Room cameras locate a hanging robot tool by two square tags on its pole, facing opposite ways. Two identical pieces, one turned by 180° about the pole, clamp on it and carry one tag each.

- Pole: 10 mm across, painted, with no holes or steps where the tags sit.
- Tag: card 96 mm square and 0.5 mm thick, glued on. It must lie flat and square to the view, centred on the pole.
- The pieces are held by 2.9 x 9.5 mm tapping screws, which must stay within reach after the card is on; the card may have 6.2 mm holes for them.
- The only load is their own weight, but they must not slip or turn when the tool swings.
- The lines lift every gram, so keep it light.
- Dry, heated rooms. 300 pieces a year.

The card closes the surface, so the piece behind it need only be a frame. It is 100 mm square and 2 mm thick, with a 5 mm rim, a 5 mm spine and two 10 mm ribs. Six windows save plastic and leave flat support round the card's edges.

Behind each rib, 28 mm above and below the middle, a block reaches back to the pole and is hollowed to its 10 mm diameter. The blocks stop 0.4 mm short of the centre plane. The 0.8 mm gap between the pair lets the screws pull both halves tight on the pole.

Each block has a clearance hole on one side of the pole and a 2.3 mm pilot hole on the other. Turned by 180°, the same piece is its own partner, so one print serves both sides.

PLA is stiff and stays flat in a heated room. It is printed on the card's face in coarse 0.3 mm layers with 30 % fill, as it carries almost nothing.

The part in CadQuery (millimetres):

```python
"""Marker half. One of two equal halves that clamp the pole; its face looks along -y."""

import cadquery as cq

M3_CLOSE = 3.2
M3_HEAD_ROOM = 6.2
POLE_D = 10
MARKER = 100
MARKER_FACE = 7.8
MARKER_T = 2
MARKER_GAP = 0.4
MARKER_SCREW_X, MARKER_SCREW_Z, MARKER_SEAT = 10, 28, 3.1
MARKER_RIM, MARKER_RIB = 5, 10  # its frame: rim and spine, and the two ribs that carry the clamps


def across(y):
    """The x-z plane at y; it extrudes toward -y."""
    return cq.Workplane("XZ", origin=(0, y, 0))


SIDES = (1, -1)

inside = MARKER / 2 - MARKER_RIM
low, high = (MARKER_SCREW_Z - s * MARKER_RIB / 2 for s in SIDES)
windows = cq.Sketch()
for bottom, top in ((-inside, -high), (-low, low), (high, inside)):  # windows, which the card covers
    centres = [(s * (inside + MARKER_RIM / 2) / 2, (bottom + top) / 2) for s in SIDES]
    windows = windows.push(centres).rect(inside - MARKER_RIM / 2, top - bottom).reset()
windows = windows.vertices().fillet(3).reset()

plate = cq.Sketch().rect(MARKER, MARKER).vertices().fillet(4).reset()
clamps = (
    cq.Sketch()
    .push([(0, s * MARKER_SCREW_Z) for s in SIDES])
    .rect(2 * MARKER_SCREW_X + MARKER_RIB, MARKER_RIB)
    .reset()
    .vertices()
    .fillet(3)
    .reset()
)

part = (
    across(MARKER_T - MARKER_FACE)
    .placeSketch(plate)
    .extrude(MARKER_T)
    .cut(across(MARKER_T - MARKER_FACE).placeSketch(windows).extrude(MARKER_T))
    .union(across(-MARKER_GAP).placeSketch(clamps).extrude(MARKER_FACE - MARKER_GAP))
    .cut(cq.Workplane("XY").circle(POLE_D / 2).extrude(MARKER / 2, both=True))
)

result = (
    part.copyWorkplane(across(-MARKER_FACE))
    .pushPoints([(MARKER_SCREW_X, s * MARKER_SCREW_Z) for s in SIDES])
    .cboreHole(M3_CLOSE, M3_HEAD_ROOM, MARKER_FACE - MARKER_SEAT)
    .pushPoints([(-MARKER_SCREW_X, s * MARKER_SCREW_Z) for s in SIDES])
    .hole(2.3)
)
```
